- Guides the Ø6.9 spindle of a vane crank through the hot flange of a turbocharger housing.
- Datum: the flange's inner face, towards the vanes. The flange is 9.5 mm thick here, with a Ø10 hole through it.
- An arm on each end of the spindle leaves 14.7 mm between them: from 1.6 mm on the vane side of the datum to 13.1 mm on the outer side.
- Side load with the actuator stalled: about 300 N at the vane-side arm and 100 N at the outer one.
- The spindle swings about 23 degrees each way, without oil, at up to 500 °C.
- The bush must not work through the flange.
- Quantity: 20,000 a year.

Without oil, wear and tilt are the concerns. The flange alone would guide the spindle over 9.5 mm. This bush is 14.5 mm long, so it fills the space between the arms except for 0.2 mm of end float.

It is stainless 420, turned, hardened and then ground in the 7 mm bore, on the seat and on both ends. That gives a hard running surface with 0.1 mm of play round the spindle.

The seat is 10.03 mm across, a press fit of 0.03 mm in the hole. A taper over its last millimetre leads it in. A collar 13 mm across and 1.5 mm thick stops it against the inner face, so it goes in from the vane side to a definite depth and cannot travel outward.

The model, in CadQuery:

```python
"""Crank bush."""

import cadquery as cq

EDGE = 0.5
LEAD_IN = 1
SPINDLE_D = 7
BUSH_D, BUSH_GRIP, BUSH_L, BUSH_FLANGE_D, BUSH_FLANGE_H = 10, 0.03, 13, 13, 1.5


def bush_outline(stock=0):
    """The crank bush's outside as (radius, height from under its flange), with stock on what is ground."""
    seat, flange = (BUSH_D + BUSH_GRIP) / 2 + stock, BUSH_FLANGE_D / 2
    return [(flange, -BUSH_FLANGE_H - stock), (flange, stock), (seat, stock), (seat, BUSH_L - LEAD_IN), (seat - EDGE, BUSH_L + stock)]


bush = (
    cq.Workplane("XZ")
    .polyline([(SPINDLE_D / 2, -BUSH_FLANGE_H), *bush_outline(), (SPINDLE_D / 2, BUSH_L)])
    .close()
    .revolve(360, (0, 0, 0), (0, 1, 0))
)

result = bush
```
